At the rear, each leg of the protective cage ends in a flat steel foot that has to bolt to the top of a square frame tube, 30 by 30 with a 2 mm wall. The tube is open at its end. What goes between them is yours.

From the tube's axis, with forward as minus: the foot's two M8 bolts lie on the centre line at -36 and +32, nuts underneath. The foot is 40 wide there, and the cage leg stands straight above the tube. Pushing down, a leg gives up to 2 kN. When someone lifts the whole machine by its cage, each foot pulls up with 1 kN. Rain shouldn't get into the tube from above. We need two per machine, 400 a year.

A flat plate welded over the tube's end closes it and carries the bolts outside the tube, where their nuts can be reached. The push of 2 kN goes straight from leg to tube, so lifting sets the thickness.

The 1 kN pull splits into 470 N at the front bolt and 530 N at the rear one. The front bolt is the worse, 21 from the tube's wall: 470 x 21 = 9,900 N mm. In a plate 36 wide and 6 thick (216 mm3) that is 46 MPa, comfortable for S235.

The plate is 96 long, which leaves 14 beyond each hole's centre, and 3 wider than the tube on each side for the weld. The holes are 9 and the corners rounded by 6. It is laser cut and powder coated with the frame.

The model, in build123d:

```python
"""Upright cap."""

from build123d import *

CLEAR = {4: 4.5, 5: 5.5, 6: 6.6, 8: 9, 10: 11, 12: 13}  # clearance holes, ISO 273
HEAVY = 6
REAR_FOOT_BOLTS = (-36, 32)


def contour(*corners):
    """A polygon; a third number rounds that corner."""
    with BuildSketch() as sketch:
        Polygon(*[c[:2] for c in corners], align=None)
        for c in corners:
            if len(c) > 2 and c[2]:
                fillet(sketch.vertices().sort_by_distance((c[0], c[1], 0))[0], c[2])
    return sketch.sketch


def mirrored(*half):
    """The corners of an outline that is symmetric about its second axis."""
    return [*half, *[(-c[0], *c[1:]) for c in reversed(half)]]


def holes(d, *places):
    """Round holes in the open sketch."""
    with Locations(*places):
        Circle(d / 2, mode=Mode.SUBTRACT)


with BuildPart() as part:
    with BuildSketch():
        add(contour(*mirrored((18, REAR_FOOT_BOLTS[0] - 14, 6), (18, REAR_FOOT_BOLTS[1] + 14, 6))))
        holes(CLEAR[8], *[(0, y) for y in REAR_FOOT_BOLTS])
    extrude(amount=HEAVY)

result = part.part
```
